- Purpose: lead 7 W from four power transistors to an aluminium case wall and to rising air.
- Datum: x upward along the unit from this part's lower end, y = 0 at the transistors' mounting plane (they stand on +y), h from the circuit board.
- The wall's inner face is at h = 51.9, with countersunk M3 holes at (x, y) = (6.3, −2.6) and (32.8, −16.7).
- The board has M3 holes at x = 30 and 51, y = −6.
- Transistors: insulated packages, h = 7 to 23, M3 screws at x = 6, 19, 36.5 and 48.5, h = 19.6. A thin pad lies behind them.
- Their live leads enter the board from y = 2.8 outward. Earthed metal must stay 3 mm from them on the board.
- A sensor's heat pad, 10 × 32, bears on the far side at y = −9.5, x = 3.5–13.5, h = 8–40.
- Air rises along x.
- 30,000 a year.

Everything this part touches lies along one direction, so a single extruded section does it: 6063-T6, sawn to 54.5, drilled, tapped and black anodised.

- **Web:** 5 thick, enough for M3 threads. Taking 200 W/m·K, 7 W over 32 mm to the cap costs 7 × 0.032 / (200 × 0.0545 × 0.005) = 4 K.
- **Cap:** 22 × 54.5 against the wall and 4.5 thick. It reaches back to both wall screws.
- **Foot:** it steps back 2.5 from the transistor plane. Without the step, the leads would stand only 2.8 from earthed metal on the board; with it they have 5.3.
- **Fins:** four, 1.6 thick and 4.5 long, running with the rising air. Their tips and the foot share the plane y = −9.5, where the sensor's pad bears. The gap between the lower two leaves the transistor screws free to pass through the web.

The part in FreeCAD (millimetres):

```python
"""Rear spreader."""

import math

import FreeCAD as App
import Part
from FreeCAD import Vector

WIDTH = 60
SIDE = WIDTH / 2
WALL_T = 1.5
INSIDE = SIDE - WALL_T
REAR_SINK_SCREWS = [(47.3, 97.8), (61.4, 71.3)]
M3 = 3
BOARD_T = 1.6
STANDOFF_L = 5
MAIN_X = SIDE - STANDOFF_L - BOARD_T
SPREADER_L, SPREADER_H, WEB_T, CAP_T, CAP_W, FOOT_W, FOOT_H, STEP = 54.5, MAIN_X + INSIDE, 5, 4.5, 20, 7, 9.5, 2.5
FIN_T, FIN_L, FIN_ZS, MOUTH_D = 1.6, 4.5, (15, 25, 31.5, 38), 3.8
DEVICE_HOLE_Z = 19.6
START, FACE, FEET, DEVICES = 65, 64, (95, 116), (71, 84, 101.5, 113.5)
FOOT_Y = -STEP - FOOT_W / 2


def outline(corners):
    """A face from rounded corners (y, z, radius)."""
    points = [Vector(0, y, z) for y, z, r in corners]
    arcs = []
    for i, (y, z, r) in enumerate(corners):
        corner = points[i]
        back = (points[i - 1] - corner).normalize()
        ahead = (points[(i + 1) % len(points)] - corner).normalize()
        inward = (back + ahead).normalize()
        half = back.getAngle(ahead) / 2
        trim = r / math.tan(half)
        middle = corner + inward * (r / math.sin(half) - r)
        arcs.append((corner + back * trim, middle, corner + ahead * trim))
    edges = []
    for i, arc in enumerate(arcs):
        edges.append(Part.LineSegment(arcs[i - 1][2], arc[0]).toShape())
        edges.append(Part.Arc(*arc).toShape())
    return Part.Face(Part.Wire(edges))


def spreader_section():
    """Corners (y, z): the devices lie on y = 0, the foot steps back from their leads, the cap lies on the case wall."""
    under = SPREADER_H - CAP_T
    fins = [at for z in reversed(FIN_ZS) for at in ((-WEB_T, z + FIN_T / 2, 0.8), (-WEB_T - FIN_L, z + FIN_T / 2, 0.6), (-WEB_T - FIN_L, z - FIN_T / 2, 0.6), (-WEB_T, z - FIN_T / 2, 0.8))]
    return [(-STEP, 0, 0.4), (-STEP, 3, 0.8), (0, 3 + STEP, 0.8), (0, under, 1), (2, under, 0.5), (2, SPREADER_H, 0.5), (-CAP_W, SPREADER_H, 0.5),
            (-CAP_W, under, 0.5), (-WEB_T - 1.5, under, 1), (-WEB_T - 1.5, under - 4, 1), (-WEB_T, under - 5.5, 1),
            *fins, (-WEB_T, FOOT_H + 2, 1), (-STEP - FOOT_W, FOOT_H, 1), (-STEP - FOOT_W, 0, 0.4)]


def spreader_holes():
    """Tapped holes: place, way in, depth of the thread."""
    return ([(Vector(z - START, y - FACE, SPREADER_H), Vector(0, 0, -1), 6) for y, z in REAR_SINK_SCREWS]
            + [(Vector(z - START, FOOT_Y, 0), Vector(0, 0, 1), 5.5) for z in FEET]
            + [(Vector(z - START, 0, DEVICE_HOLE_Z), Vector(0, -1, 0), WEB_T + 1) for z in DEVICES])


bar = outline(spreader_section()).extrude(Vector(SPREADER_L, 0, 0))
for at, way, depth in spreader_holes():
    bar = bar.cut(Part.makeCylinder(M3 / 2, depth, at, way))
    bar = bar.cut(Part.makeCylinder(M3 / 2 - 0.25, depth + 1.5, at, way))
    bar = bar.cut(Part.makeCone(MOUTH_D / 2, 0, MOUTH_D / 2, at, way))

result = bar
Part.show(result)
```
